- Pierces and hooks the top ply of felt, carpet or leather, at 30° to a flat contact face. It should part the fibres, and marks limit it to 1.5 mm thick.
- All distances run along the needle from its tail, in the extended position.
- Holder: a 1.25 mm socket covers the first 10 mm, with a 1.9 mm mouth. An M3 screw presses on the side at 4 mm.
- Guide: a 1.4 mm bore that ends at the contact face, at 33.8 mm.
- The point must reach at least 6 mm square to the face, and lie behind it after a 15 mm withdrawal.
- Thrust: 12 N. Up to 31 mm stands free between holder and guide when withdrawn.
- It is replaced tail first through the guide, without sight of the socket.
- Lint, 5 to 50 °C; no rust on pale cloth.
- 5,000 a year.

Length comes first. To reach 6 mm deep at 30° the needle must stand 12 mm out, so it is at least 45.8 mm long; to hide after 15 mm it must stay under 48.8. At 48 mm it reaches 7.1 mm deep and withdraws 0.4 mm behind the face.

A diameter of 1.2 mm runs freely in the 1.4 bore and fits the socket closely. Over 31.3 mm, taken as pinned at both ends, it buckles at π² x 200,000 x 0.102 / 31.3² = 205 N, against 12 N.

The material is 420 stainless, which hardens and resists rust. Wire is straightened, sheared, chamfered at the tail and hardened; then the point is ground and polished. The point is an ogive 6 mm long that runs into the shank without an edge, so fibres slide past. Its tip is 0.2 mm across. The 0.5 mm tail bevel finds the socket's mouth.

CAD program (build123d, mm):

```python
"""Needle. The tail stands on z = 0."""

from build123d import *

NEEDLE_D = 1.2
NEEDLE_L = 48  # the first 10 lie in the holder
POINT_L, TIP_D = 6, 0.2
TAIL_BEVEL = 0.5  # leads the tail into its socket
POINT_R = (POINT_L**2 + ((NEEDLE_D - TIP_D) / 2) ** 2) / (NEEDLE_D - TIP_D)  # the ogive runs into the shank without an edge

with BuildPart() as needle:
    with BuildSketch(Plane.XZ):
        with BuildLine():
            shank = Polyline((TIP_D / 2, NEEDLE_L), (0, NEEDLE_L), (0, 0), (NEEDLE_D / 2 - TAIL_BEVEL, 0), (NEEDLE_D / 2, TAIL_BEVEL), (NEEDLE_D / 2, NEEDLE_L - POINT_L))
            RadiusArc(shank @ 1, shank @ 0, -POINT_R)
        make_face()
    revolve(axis=Axis.Z)

result = needle.part
```
